- Leads two cables, 30 and 28 mm thick, up through the middle of a turret's gear room and keeps the grease away from them.
- Datum: the turret table's top face; heights are measured from it.
- The table has an 89.1 mm bore from 0 down to -35 mm.
- Below lies a gear with a 90 mm bore, from -45 to -164 mm. It turns at up to 875 rpm around the cables.
- From -164 to -217 mm the reducer's output has a 90 mm bore and turns together with the table.
- The cables lie side by side, 65 mm across in all, and twist slowly as the turret swings.
- No grease may pass at the lower end.
- One per robot, 60 robots a year.

Everything that must be sealed turns together: the table above and the reducer's output below. The tube can therefore stand still between them, and a plain O-ring is enough.

I take precision steel tube, 90 mm outside with a 4.5 mm wall, saw it to 220 mm and turn the outside to 88.9 mm, which leaves a wall of about 4 mm. Unturned, such tube varies by about 0.4 mm either way, too much for the table's bore. It slides into the 89.1 mm bore, where retaining compound fixes and seals it, and stands 13 mm proud so that spilled grease does not run in. While the compound sets, a jig must hold the lower end central to within 0.1 mm: the 0.2 mm of play in 35 mm of bore would otherwise let the tube lean by 1 mm at the O-ring, and it would rub on the gear and leak. Held true, it has 0.55 mm of air on each side, and the gear spins round it freely. Inside, 80.9 mm leaves the 65 mm pair of cables room to twist.

The lower end reaches to -207 mm, inside the output's bore. A groove 2.7 mm wide is turned near it for a 2 mm O-ring. It is about 1.05 mm deep, so the ring is squeezed to 1.6 mm and about 2.9 mm of wall remains. Zinc plating keeps rust off.

Sharp ends would chafe the twisting cables and cut the O-ring as it is pushed on. The inner edge of each end is therefore rounded to 1 mm, and the outer edge of the lower end chamfered by 1 mm. The O-ring then starts on 86.9 mm, about the diameter of its groove's floor, instead of on a sharp edge of 88.9 mm.

The model, in FreeCAD:

```python
"""Harness tube. z points up; the turret table's top face, the brief's datum, is at z = 757."""

import FreeCAD as App
import Part
from FreeCAD import Vector

SEAL_GAP = 1.6
SEAL_GROOVE = 2.7
S_HOLLOW = 45
TUBE_D = 88.9
TUBE_WALL = 4
TUBE_Z = (550, 770)
TUBE_GROOVE = 565
TUBE_EDGE = 1       # rounding and chamfer at the ends


def rod(d, start, end):
    return Part.makeCylinder(d / 2, end - start, Vector(0, 0, start))


def piston_groove(bore, start):
    """Round a spigot that goes into this bore."""
    end = start + SEAL_GROOVE
    return rod(bore, start, end).cut(rod(bore - 2 * SEAL_GAP, start, end))


def make_harness_tube():
    bore = TUBE_D - 2 * TUBE_WALL
    part = rod(TUBE_D, *TUBE_Z)
    bottom = [e for e in part.Edges if abs(e.CenterOfMass.z - TUBE_Z[0]) < 0.01]
    part = part.makeChamfer(TUBE_EDGE, bottom)     # the O-ring goes on over this end
    part = part.cut(rod(bore, *TUBE_Z))
    inner = [e for e in part.Edges
             if isinstance(e.Curve, Part.Circle) and abs(e.Curve.Radius - bore / 2) < 0.01]
    part = part.makeFillet(TUBE_EDGE, inner)     # the cables rub on both inner edges
    return part.cut(piston_groove(2 * S_HOLLOW, TUBE_GROOVE))


result = make_harness_tube()
Part.show(result)
```
